The rotor of a servo motor has surface magnets on a core of Ø54, held between two identical end rings. Metal can be taken from these rings to balance it.

What the ring has to fit and do:
- Shaft seat Ø34.04, with no room for screws.
- 5 mm between the core's front end and the shaft's shoulder, which the front ring fills.
- Magnets from Ø54 to Ø61: the ring stops them from sliding out endways, but must not short-circuit their field.
- Winding ends around it, bore Ø66: keep 4 mm away.
- Two keyways at 90°, the core's in the shaft and the one in the brake's hub, leave the rotor about 55 g mm light on that side. The two rings should offset this before fine balancing to G 2.5.
- 3,000 rpm.
- 3,000 rings a year.

A ring of plain steel would carry the magnets' field from pole to pole at the core's ends. I take stainless steel 303, which is practically non-magnetic and cuts well, and turn it from hollow bar.

The outside is Ø58. It covers 2 mm of the magnets' height and leaves 4 mm to the winding. The bore is ground to Ø34, so 0.04 mm of interference holds the ring on its seat.

Three Ø4 holes at 23 mm radius, at 250°, 270° and 290°, lie opposite the keyways. Each takes out 0.5 g, and together they give 0.5 × 23 × 2.88 = 33 g mm. Two rings give 66 g mm: they offset the 55 g mm and overshoot by 11, which is left to fine balancing. The rest of the face stays solid, and fine balancing drills there.

The part in CadQuery (millimetres):

```python
"""Balance ring."""

from math import cos, radians, sin
import cadquery as cq

CORE_BORE = 34
RING_D = 58
RING_T = 5


def polar(radius, angle):
    return radius * cos(radians(angle)), radius * sin(radians(angle))


TRIM_D, TRIM_HOLES = 4, [polar(23, angle) for angle in (250, 270, 290)]  # opposite the keyways; they offset what these leave empty

ring = (
    cq.Workplane("XY")
    .circle(RING_D / 2)
    .circle(CORE_BORE / 2)
    .extrude(RING_T)
    .edges("%CIRCLE")
    .chamfer(0.5)
    .faces(">Z")
    .workplane(origin=(0, 0, 0))
    .pushPoints(TRIM_HOLES)
    .hole(TRIM_D)
)

result = ring
```
